Bare steel handles on a wheelbarrow are cold, slippery and sharp at the ends. Each needs a hand grip.

- Datum: the open end of the handle, a powder-coated flat-oval tube, 38 x 20 mm, straight for 138 mm from there.
- The grip goes on last, by hand or with a mallet, and must stay on without screws or glue.
- Each hand lifts about 420 N, pushes forwards, and pulls back after tipping, often in wet gloves.
- The tube's open end is to be covered.
- Frost to 40 °C, sun and wet cement.
- 40,000 a year.

To hold by itself, the grip must stretch over the tube, so it is a soft thermoplastic elastomer with a bore 0.8 mm smaller than the handle, 37.2 x 19.2 mm. A 1.5 mm chamfer at the mouth starts it on the tube.

The bore is 136.5 mm deep, which uses nearly all of the 138 mm straight. A closed end of 3.5 mm covers the tube and brings the length to 140 mm.

The front collar stands 6 mm proud, because the hand pushes against it. The one at the end stands 3 mm proud and keeps the hand from slipping off when pulling. A fine ring 0.6 mm high lies between them. The wall is an even 3.9 mm, which moulds well. The mould parts along the length, and a plain core forms the bore.

CAD program (FreeCAD, mm):

```python
"""Grip. The mouth is the origin; the handle comes from -z."""

import FreeCAD as App
import Part
from FreeCAD import Vector

OVAL_H = 38
OVAL_W = 20
GRIP_L, GRIP_WALL, GRIP_FIT = 140, 3.5, 0.8
COLLAR_T, FRONT_COLLAR, END_COLLAR = 4, 6, 3
RIDGE_AT, RIDGE_W, RIDGE_H = 45, 2, 0.6  # the fine ring round the grip
LEAD_IN = 1.5


def oval(length, width, height, z=0):
    r = width / 2
    x = length / 2 - r
    outline = [
        Part.LineSegment(Vector(-x, -r, z), Vector(x, -r, z)),
        Part.Arc(Vector(x, -r, z), Vector(x + r, 0, z), Vector(x, r, z)),
        Part.LineSegment(Vector(x, r, z), Vector(-x, r, z)),
        Part.Arc(Vector(-x, r, z), Vector(-x - r, 0, z), Vector(-x, -r, z)),
    ]
    wire = Part.Wire([curve.toShape() for curve in outline])
    return Part.Face(wire).extrude(Vector(0, 0, height))


high, wide = OVAL_H + 2 * GRIP_WALL, OVAL_W + 2 * GRIP_WALL
grip = oval(high, wide, GRIP_L)
for z, thick, proud in (
    (0, COLLAR_T, FRONT_COLLAR),
    (RIDGE_AT, RIDGE_W, RIDGE_H),
    (GRIP_L - COLLAR_T, COLLAR_T, END_COLLAR),
):
    collar = oval(high + 2 * proud, wide + 2 * proud, thick, z)
    rims = [e for e in collar.Edges if e.BoundBox.ZLength < thick / 2]
    collar = collar.makeFillet(min(thick, 2 * proud) / 3, rims)
    grip = grip.fuse(collar)

bore = oval(OVAL_H - GRIP_FIT, OVAL_W - GRIP_FIT, GRIP_L - GRIP_WALL)
grip = grip.cut(bore).removeSplitter()

mouth = App.BoundBox(-high / 2, -wide / 2, -1, high / 2, wide / 2, 1)
grip = grip.makeChamfer(
    LEAD_IN, [e for e in grip.Edges if mouth.isInside(e.BoundBox)]
)

result = grip
Part.show(result)
```
